Two of these carry the feeder table of a placement machine, one near each end, and guide a feeder trolley that docks from the front.

Distances are from the machine's front face (minus is toward the operator), heights from the floor.
1. Below: a milled pad at 700, from 45 to 195, 25 mm wide. The bed plate it stands on begins at 40, with its top at 690.
2. Above: the table's underside at 790. Table, feeders and pick strokes put up to 800 N on one stand. Pick height depends on this distance.
3. Two M10 bolts come down through the table at 70 and 145 into the bed.
4. A 15 mm slide strip, from −125 to 40, must have its underside at 746. A stop fitting is screwed on at −268, centred at 724.
5. A wearing plate screws to one side at (−113, 694), (−113, 730) and (56, 723).
6. The trolley presses down with 300 N, at worst at the front end.

Number needed: 400 a year.

Post and guide arm are one piece, cut by laser from 25 mm S235 plate, so there is no welded joint to pull the arm out of line. Only the top and bottom edges of the post are milled, 90 mm apart, because they set the pick height. The 11 mm bolt holes run down inside the plate's thickness and leave 7 mm of steel on each side.

The arm is 44 mm high at its root. With 300 N at 313 mm, the stress is 94,000 / 8,070 = 12 MPa. A deeper keel reaches down to 684 in front of the bed and rises again before the bed's edge at 40.

Three windows take out about 0.8 kg. The slide strip's threaded holes run through into two of them, so they need no blind tapping. The front end has two M5 threads for the stop fitting, and three cross holes take the wearing plate.

The model, in FreeCAD:

```python
"""Front table stand. Its arm reaches out as a guide for the feeder trolley."""

import math
import FreeCAD as App
import Part
from FreeCAD import Vector

UP = Vector(0, 0, 1)
FRONT = Vector(0, -1, 0)
RIGHT = Vector(1, 0, 0)


def pair(half, about=0):
    return (about - half, about + half)


PITCH = {3: 0.5, 4: 0.7, 5: 0.8, 6: 1, 8: 1.25, 10: 1.5, 12: 1.75, 24: 3}
CORE = {3: 2.5, 4: 3.3, 5: 4.2, 6: 5, 8: 6.8, 10: 8.5, 12: 10.2, 24: 21}
CLEAR = {3: 3.4, 4: 4.5, 5: 5.5, 6: 6.6, 8: 9, 10: 11, 12: 13.5}
BED_TOP = 690
SEAT_T = 10  # pads under risers, tables and conveyor; the welded base is stress relieved, then they are milled to one plane
SEAT_TOP = BED_TOP + SEAT_T
TABLE_TOP = 815
TABLE_T = 25
STAND_T = 25
STAND_Y = (45, 195)
TABLE_BOLT_Y = (70, 145)
ARM_END = -268
ARM_Z = (702, 746)
ARM_KEEL_Z = 684
ARM_RAIL_SCREW_Y = (-80, 10)
ARM_PLATE_HOLES = ((-113, 694), (-113, 730), (56, 723))


def drill(shape, places, way, d, depth):
    """Drills into a face that looks along way."""
    return shape.cut([Part.makeCylinder(d / 2, depth, place, -way) for place in places])


def tap(shape, places, way, size, depth):
    """A blind tapped hole, drilled three pitches deeper than its thread."""
    shape = drill(shape, places, way, size, depth)
    return drill(shape, places, way, CORE[size], depth + 3 * PITCH[size])


def outline(points):
    """A face through corners (y, z), or (y, z, radius) for a rounded one, on the stand's left side."""
    x = -STAND_T / 2
    corners = []
    for k, (y, z, *radius) in enumerate(points):
        here = Vector(x, y, z)
        if not radius:
            corners.append([here])
            continue
        back, on = ((Vector(x, *points[n % len(points)][:2]) - here).normalize() for n in (k - 1, k + 1))
        half = back.getAngle(on) / 2
        leg, rise = radius[0] / math.tan(half), radius[0] / math.sin(half) - radius[0]
        corners.append([here + back * leg, here + (back + on).normalize() * rise, here + on * leg])
    edges = []
    for corner, following in zip(corners, corners[1:] + corners[:1]):
        if len(corner) == 3:
            edges.append(Part.Arc(*corner).toShape())
        if (following[0] - corner[-1]).Length > 1e-6:
            edges.append(Part.LineSegment(corner[-1], following[0]).toShape())
    return Part.Face(Part.Wire(edges))


def rounded(y, z, radius):
    return outline([(y[0], z[0], radius), (y[1], z[0], radius), (y[1], z[1], radius), (y[0], z[1], radius)])


top, (front, back), (low, high) = TABLE_TOP - TABLE_T, STAND_Y, ARM_Z
reach = [(front, high, 4), (ARM_END, high), (ARM_END, low), (-215, low, 10), (-185, ARM_KEEL_Z, 10), (10, ARM_KEEL_Z, 10), (30, low, 10), (front, low, 1)]
stand = outline([(front, SEAT_TOP), (back, SEAT_TOP), (back, top), (front, top), *reach]).extrude(RIGHT * STAND_T)
for window in ((-190, -130), (-98, -35), (-10, 22)):
    stand = stand.cut(rounded(window, (high - 39, high - 13), 6).extrude(RIGHT * STAND_T))
stand = drill(stand, [Vector(0, y, top) for y in TABLE_BOLT_Y], UP, CLEAR[10], top - SEAT_TOP)
stand = tap(stand, [Vector(0, ARM_END, z) for z in pair(12, sum(ARM_Z) / 2)], FRONT, 5, 14)
stand = drill(stand, [Vector(0, y, high) for y in ARM_RAIL_SCREW_Y], UP, 5, 13)
stand = drill(stand, [Vector(STAND_T / 2, y, z) for y, z in ARM_PLATE_HOLES], RIGHT, 5, STAND_T)

result = stand
Part.show(result)
```
